Design the dark panel that suggests an engine intake on each shoulder of a foam toy jet. One shape should serve left and right.

Each panel lies on a flat, five-sided seat cut in the foam. From the seat's centre, it reaches 7.55 mm aft and 4.05 mm to each side. The sides run forward to 4.55 mm ahead of centre, then close to a point 7.9 mm ahead. A 1.7 mm hole through 3.3 mm of foam sits at the centre, square to the seat. The foam's edges vary by a few tenths. The panel is glued, bears no load beyond handling, and must have no sharp edge. Volume is 200,000 a year, two per aircraft.

The seat is symmetrical about its long axis, so a symmetrical panel fits both shoulders and one tool cavity shape covers all 200,000. Injection moulding in black ABS gives the colour, the edge break and the locating peg in one shot; a die-cut sheet would lack the peg.

The panel is 13.3 x 6.5 mm with the same pointed front. It leaves a seam of about 0.8 mm at the sides and rear, wide enough that the foam's scatter does not show as a crooked gap. It is 1.1 mm thick with a 0.3 mm chamfer round the top for handling. The chamfer does not reach the upright corners below it: left plain, the point and the two rear corners would still be sharp. All five upright corners are therefore rounded to a radius of 0.5 mm, which takes 0.2 mm off the point. The peg is 1.6 mm at its root, 2.4 long and drafted, so it drops into the hole and sets the centre. Being round, it leaves the panel free to turn by about 7.6° within the seam, so the panel is lined up to an even seam before the glue grips. The underside is flat for the glue and for a simple parting line.

The model, in build123d:

```python
"""Intake panel."""

import math
from build123d import *

DRAFT = 1
INTAKE_LONG = 13.5                      # to the point before it is rounded
INTAKE_WIDE = 6.5
INTAKE_POINT = 3
INTAKE_T = 1.1
INTAKE_ROUND = 0.5                      # upright corners; more than the chamfer, which runs round them
PEG_D, PEG_LONG = 1.6, 2.4              # the peg that enters the foam
LEAN = math.tan(math.radians(DRAFT))


def outline(points):
    return Face(Wire.make_polygon(points))


def pin(x, y, d, z0, z1, lean=LEAN):
    """A round pin with draft: d across at z0, and narrower by lean towards z1."""
    high, at = abs(z1 - z0), Plane((x, y, z0), x_dir=(1, 1, 0), z_dir=(0, 0, z1 - z0))
    return Solid.make_cone(d / 2, d / 2 - lean * high, high, at) if lean else Solid.make_cylinder(d / 2, high, at)


def intake_plan(border):
    x, y = INTAKE_LONG / 2 + border, INTAKE_WIDE / 2 + border
    return outline([(x, -y, 0), (x, y, 0), (INTAKE_POINT - x, y, 0), (-x - 0.4 * border, 0, 0), (INTAKE_POINT - x, -y, 0)])


with BuildPart() as part:
    extrude(intake_plan(0), amount=INTAKE_T, dir=(0, 0, 1))
    fillet(part.edges().filter_by(Axis.Z), INTAKE_ROUND)
    chamfer(part.faces().sort_by(Axis.Z)[-1].edges(), 0.3)
    add(pin(0, 0, PEG_D, 0, -PEG_LONG))

result = part.part
```
